This piece carries a robot joint's torque from its gear to the next link. Distances run outward from the ring gear's face.

- Ring gear: 63 outside, to be centred closely. Twelve M3 cap screws on a 53 circle come from outside. Within them an O-ring in the gear's face, 46 inside and 1 thick, seals on the piece.
- Next link: socket of bore 75, mouth at 6.6, floor at 16.6. Ten radial M4 screws at 11.6, and a 2 mm dowel in the floor at radius 34.5, midway between two screws. Splash-tight.
- A rubber seal made for a 73 shaft runs on the piece, 2.7 to 3.7 out.
- It supports the motor shaft's front bearing, 24 x 5, flush with the gear's face, with a wave spring 0.9 high behind it.
- A wire tube, 9.96 outside and 8.4 inside, is bonded in on the axis and must stay open.
- Up to 72 N m about the axis, and about as much in tilt from the arm's weight and the neighbouring joint; 30 rpm, grease inside.
- 3,000 a year.

The seal decides the material: its lip would wear a groove in bare aluminium. C45 steel lets it run directly on a 73 mm journal, with no sleeve, and gives strong M4 threads. The journal is plunge-ground after turning, as the fine spiral that turning leaves can pump grease past the lip.

Everything that must run true is turned about one axis. A rim 1.5 mm high, bored 63.02, centres the piece on the ring gear. The bearing has a 24 mm seat in a central hub, with room for its spring behind.

Beyond that the hub's bore narrows to 10 mm for 4.5 mm of bonded wire tube, and ends in a 9 mm mouth that stops the tube but leaves its bore clear.

The web is 7 mm thick. At 72 N m each M3 screw carries about 226 N. As much in tilt pulls the most loaded one with about 453 N, well under the 2 kN or so that a tightened M3 clamps with. Between the 28 mm hub and the spigot's 63 mm bore, the screw heads are open to a straight key.

The spigot's wall is 6 mm, one and a half diameters of M4 thread. A groove near its shoulder takes an O-ring.

The model, in FreeCAD:

```python
"""Output flange size 2. The ring gear's face lies at z = -53.4, and outward is -z. Centred on the ring gear. Its hub holds the wire tube, and the sealed bearing that carries the wave generator and shuts the grease in."""

import math
import FreeCAD as App
import Part
from FreeCAD import Vector

LEAD_IN = 0.5
FIT = 0.04  # comes off every spigot
CLOSE_FIT = 0.02  # the pilot that centres the output flange on the ring gear, and what slides in a bearing
PRESS = 0.02
SEAM_GAP = 0.3  # between a housing and the link that it turns
BAND_T = 2  # slide ring and flat ring together
SPIGOT_GROOVE_W, SPIGOT_GROOVE_H, SPIGOT_LAND = 1.3, 0.8, 0.7  # for a cord of 1
DOWEL_D, DOWEL_L = 2, 6  # clocks each spigot
SEAL_W = 4
PILOT_H = 1.5  # the flange's rim over the ring gear
BEARING_OD = 24
BEARING_W = 5
TUBE_SEAT = 10
TUBE_GRIP = 4.5
HUB_D, HUB_MOUTH, HUB_LIP = 28, 9, 1  # the output flange's hub
WAVE_H = 0.9
CLEARANCE = {2: 2.4, 2.5: 2.9, 3: 3.4, 4: 4.5, 6: 6.6}


def joint_size(**sizes):
    """A joint's own frame: z runs from the output to the lid, x to the side port, and the two axes meet in the origin."""
    s = type("JointSize", (), sizes)
    s.neck = s.d + 0.4 - 2 * BAND_T  # under the rings, which stand 0.2 proud
    s.spigot_end = -s.out - s.band / 2
    s.front = -s.out + s.band / 2 + SEAM_GAP
    s.web_z = s.front - 0.7
    s.ring_z = s.web_z + s.web
    s.hub_floor = s.ring_z - BEARING_W - WAVE_H
    s.tube_z = s.hub_floor - TUBE_GRIP
    s.hub_z = s.tube_z - HUB_LIP
    s.groove_d, s.groove_z = s.socket - 2 * SPIGOT_GROOVE_H, s.front - SEAM_GAP - SPIGOT_LAND - SPIGOT_GROOVE_W
    s.seal_od = s.gear_od + 1
    s.journal = s.seal_od - 2 * SEAL_W
    s.dowel_r = (s.socket + s.recess) / 4
    return s


SIZE_2 = joint_size(  # base and shoulder
    d=86, out=65, band=10,
    socket=75, recess=63, seam_m=4, seam_n=10, web=7,
    gear_od=80, ring_od=63, ring_pcd=53,
    gear_m=3, gear_n=12,
)
UP, DOWN = Vector(0, 0, 1), Vector(0, 0, -1)


def half_section(*corners):
    """A face to revolve about z. A corner is (diameter, z) or (diameter, z, chamfer)."""
    ends = [Vector(c[0] / 2, 0, c[1]) for c in corners]
    points = []
    for i, (d, z, *edge) in enumerate(corners):
        corner = ends[i]
        if edge:
            for neighbour in (ends[i - 1], ends[(i + 1) % len(ends)]):
                points.append(corner + (neighbour - corner).normalize() * edge[0])
        else:
            points.append(corner)
    return Part.Face(Part.makePolygon(points + [points[0]]))


def ring_section(bore, outside, z0, z1):
    return half_section((bore, z0), (outside, z0), (outside, z1), (bore, z1))


def hole(d, depth, at, direction=DOWN):
    return Part.makeCylinder(d / 2, depth, at, direction)


def circle_of(d, count, z=0, start=0):
    angles = [math.radians(start + 360 * k / count) for k in range(count)]
    return [Vector(d / 2 * math.cos(a), d / 2 * math.sin(a), z) for a in angles]


def seam_screws(s, seam):
    """On the neck."""
    return [seam + at for at in circle_of(s.neck, s.seam_n, 0, 90 + 180 / s.seam_n)]


def seam_dowel(s, seam):
    """On the socket's floor."""
    return seam + Vector(0, s.dowel_r, -s.band / 2)


def spigot_holes(s, seam):
    holes = [hole(s.seam_m, (s.neck - s.recess) / 2 + 1, at, seam - at) for at in seam_screws(s, seam)]
    holes.append(hole(DOWEL_D - PRESS, DOWEL_L / 2 + 0.6, seam_dowel(s, seam), UP))
    return holes


s = SIZE_2

shoulder, rim, pilot = s.front - SEAM_GAP, s.ring_z + PILOT_H, s.ring_od + CLOSE_FIT
section = half_section((HUB_MOUTH, s.hub_z, LEAD_IN), (HUB_D, s.hub_z), (HUB_D, s.web_z), (s.recess, s.web_z),
                       (s.recess, s.spigot_end, LEAD_IN), (s.socket - FIT, s.spigot_end, LEAD_IN), (s.socket - FIT, shoulder),
                       (s.journal, shoulder), (s.journal, rim, 1), (pilot, rim, 0.3), (pilot, s.ring_z),
                       (BEARING_OD, s.ring_z, 0.3), (BEARING_OD, s.hub_floor), (TUBE_SEAT, s.hub_floor, 0.3), (TUBE_SEAT, s.tube_z), (HUB_MOUTH, s.tube_z))
flange = section.revolve(Vector(0, 0, 0), UP, 360)
groove = ring_section(s.groove_d, s.socket, s.groove_z, s.groove_z + SPIGOT_GROOVE_W)
flange = flange.cut(groove.revolve(Vector(0, 0, 0), UP, 360))
flange = flange.cut([hole(CLEARANCE[s.gear_m], s.web, at) for at in circle_of(s.ring_pcd, s.gear_n, s.ring_z)])
flange = flange.cut(spigot_holes(s, Vector(0, 0, -s.out)))

result = flange
Part.show(result)
```
